Inside a window cleaning robot this part joins a hose to a spray nozzle that is pushed in from outside and can be pulled out for cleaning.

Distances run inward from the nozzle's shoulder, mm:
- Nozzle guide: 4.9 across, to 7. It has a key below, 1.2 wide, 3 long, reaching a radius of 2.7, and on top a barb 1.4 wide and 0.55 high, from 1.2 to 2.9, with a ramp each way, the outer one at 60° to the axis.
- Nozzle stem: 4.6 across, to 8.4, then 3.2 across, to 11.1, with a 3 × 1 O-ring between 8.4 and 9.9.
- Chassis: two ribs, 1.1 thick at the top, with round seats for a body 8 across, open upward and centred at 1.4 and 4.4. Between them is a pocket 4.4 wide that reaches below the body, from 5.5 to 13 under the axis.
- Top shell: a rib 1 thick runs above the holder, from its mouth to 12, with its edge 4.15 over the axis.
- Hose: 2.5 bore, 4.5 outside, with a spring clip.

Water comes at 1 bar. The nozzle must hold against it, click in one way round only, and come out by hand at about 15 N. We need 100,000 a year.

Water pushes the nozzle out with 0.1 MPa × 17 mm² = 1.7 N, so a light spring catch is enough. The holder carries it as an arm, 7 mm long, 3.4 mm wide and about 1.1 mm thick, free at the outer end. The nozzle's barb lifts it by 0.43 mm and drops into its window. The strain is about 1.5 × 1.1 × 0.43 / 5.8² = 2%, which acetal bears again and again. Acetal also slides well and takes up little water.

Opposite the arm a groove, 3.2 mm long, takes the nozzle's 3 mm key, so that it should enter one way round only. That need isn't met: the nozzle can be forced in upside down, to spray away from the glass. The barb then meets the groove, and is only 0.1 mm wider and 0.15 mm deeper. The holder alone can't surely cure this. Even a groove with no play round the key would catch the barb by just 0.1 mm a side and 0.3 mm in depth, which its ramp may still climb, and a groove shorter than the key would keep the nozzle from clicking in at all. So the lead engineer must decide, before the moulds are cut, whether the nozzle's key may be shortened from 3 to 1 mm. The groove would then go from 3.2 to 1.2 mm with it, and a barb turned down would strike the groove's end about 1.5 mm before the nozzle is home, with 0.5 mm of wall in its way. Further in, a 4.7 mm bore leaves the 1 mm O-ring 0.75 mm, a squeeze of 25%. Moulded faces scatter, so this fit needs watching.

Outside, a 10.4 mm flange lies between the chassis's ribs and takes push and pull. A 4 mm key in the pocket stops rotation. The shell's rib keeps the holder down, and passes the flange where the arm's gap cuts through it. A plain spigot, 6.5 mm long, takes the hose.

The part in CadQuery (millimetres):

```python
"""Nozzle holder. Its flange and key lie in a pocket of the chassis.

z = 0 is at the nozzle's shoulder, inward is -z, and +x points down.
"""

from math import radians, tan
import cadquery as cq

DRAFT, SHUT_OFF = 0.7, 3.5  # the lean of a moulded wall, and of one along which the mould's halves shut on each other
SLOPE = tan(radians(DRAFT))
BARB_D = 3.2
BARB_BORE = 1.2
TUBE_BORE = 2.5
NOZZLE_D = 5.6
NOZZLE_IN = 6
STEM_D = 3.2
GLAND_L = 1.5
STEM_TIP = 1.2
SEAL_BORE, LAND_L = 4.7, 1.4
GUIDE = (4.9, 7)
NOZZLE_KEY = (1.2, 3)  # width, length; the groove follows it, and may be shortened only together with the nozzle's own key
NOZZLE_BARB = (1.4, 0.55, 1.2)
HOLDER_D, HOLDER_L, HOLDER_FLANGE, HOLDER_KEY, HOLDER_ARM = 8, 13, (2.2, 3.6, 10.4), (9.5, 4), (3.4, 1.1)


def turned(*corners):
    """A solid of revolution about z through (radius, z) corners."""
    return cq.Workplane("XZ").polyline(corners).close().revolve(360, (0, 0, 0), (0, 1, 0))


def rib(x, width, root, tip, t=1.3):
    """A drafted straight rib across x, t thick at its tip."""
    return (
        cq.Workplane("XY", origin=(x, 0, root))
        .rect(t + 2 * SLOPE * (tip - root), width)
        .extrude(tip - root, taper=DRAFT)
    )


def spigot(root, tip):
    """(radius, z) corners of a plain hose spigot, from its root to its tip; a clip holds the hose on it."""
    way = 1 if tip > root else -1
    return [(BARB_D / 2 + 0.1, root), (BARB_D / 2, root + way * 0.6), (BARB_D / 2 - 0.05, tip - way * 0.8), (TUBE_BORE / 2, tip)]


def seal_socket(shoulder):
    """(radius, z) corners of the bore that takes the nozzle's stem, from its floor up past the O-ring."""
    gland, floor = shoulder - GLAND_L, shoulder - GLAND_L - STEM_TIP - 0.2
    return [(BARB_BORE / 2, floor), (STEM_D / 2 + 0.1, floor), (STEM_D / 2 + 0.1, gland), (SEAL_BORE / 2, gland), (SEAL_BORE / 2, shoulder + 1)]


NOZZLE_SHOULDER = -NOZZLE_IN - GUIDE[1] - LAND_L  # the step in the nozzle's stem, counted from a point NOZZLE_IN outside z = 0


def barb_window():
    """The window in the holder's arm, into which the nozzle's barb clicks."""
    wide, _, place = NOZZLE_BARB
    return (
        cq.Workplane("XY", origin=(-3 * HOLDER_D - GUIDE[0] / 2 - 0.05, 0, -place - 1.8))
        .box(3 * HOLDER_D, wide + 0.3, 1.8, centered=(False, True, False))
    )


def arm_gap():
    """The gap in the holder's side, in which its spring arm stands."""
    inner, outer, half = 0.75 - GUIDE[0] / 2, -HOLDER_FLANGE[2], HOLDER_ARM[0] / 2 + 1.45
    return (
        cq.Workplane("XY")
        .polyline([(0.7, 0), (inner, half), (outer, half), (outer, -half), (inner, -half)])
        .close()
        .extrude(GUIDE[1], taper=SHUT_OFF)
        .mirror("XY")
    )


(near, far, flange), (arm_w, arm_t) = HOLDER_FLANGE, HOLDER_ARM
r, bore, tip = HOLDER_D / 2, GUIDE[0] / 2 + 0.05, -HOLDER_L - 6.5

holder = turned(
    (bore + 0.3, 0), (r - 0.05, 0), (r, -near), (flange / 2, -near), (flange / 2, -far), (r, -far), (r - 0.15, -HOLDER_L),
    *spigot(-HOLDER_L, tip), (BARB_BORE / 2, tip), *seal_socket(NOZZLE_SHOULDER + NOZZLE_IN), (bore, -GUIDE[1]), (bore + 0.06, -0.5),
)
key = cq.Workplane("XY", origin=(r, 0, -far)).box(HOLDER_KEY[0] - r, HOLDER_KEY[1], far - near, centered=(False, True, False))
holder = holder.union(key)

# The way for the nozzle's key, and opposite it the spring arm in its gap
key_way = (
    cq.Workplane("XY", origin=(0, 0, -NOZZLE_KEY[1] - 0.2))
    .box(NOZZLE_D / 2 + 0.05, NOZZLE_KEY[0] + 0.1, NOZZLE_KEY[1] + 0.2, centered=(False, True, False))
)
arm = rib(-bore - arm_t / 2 - 0.04, arm_w, -GUIDE[1], 0, arm_t - 0.1)
holder = holder.cut(key_way).cut(arm_gap()).union(arm).cut(barb_window())

result = holder
```
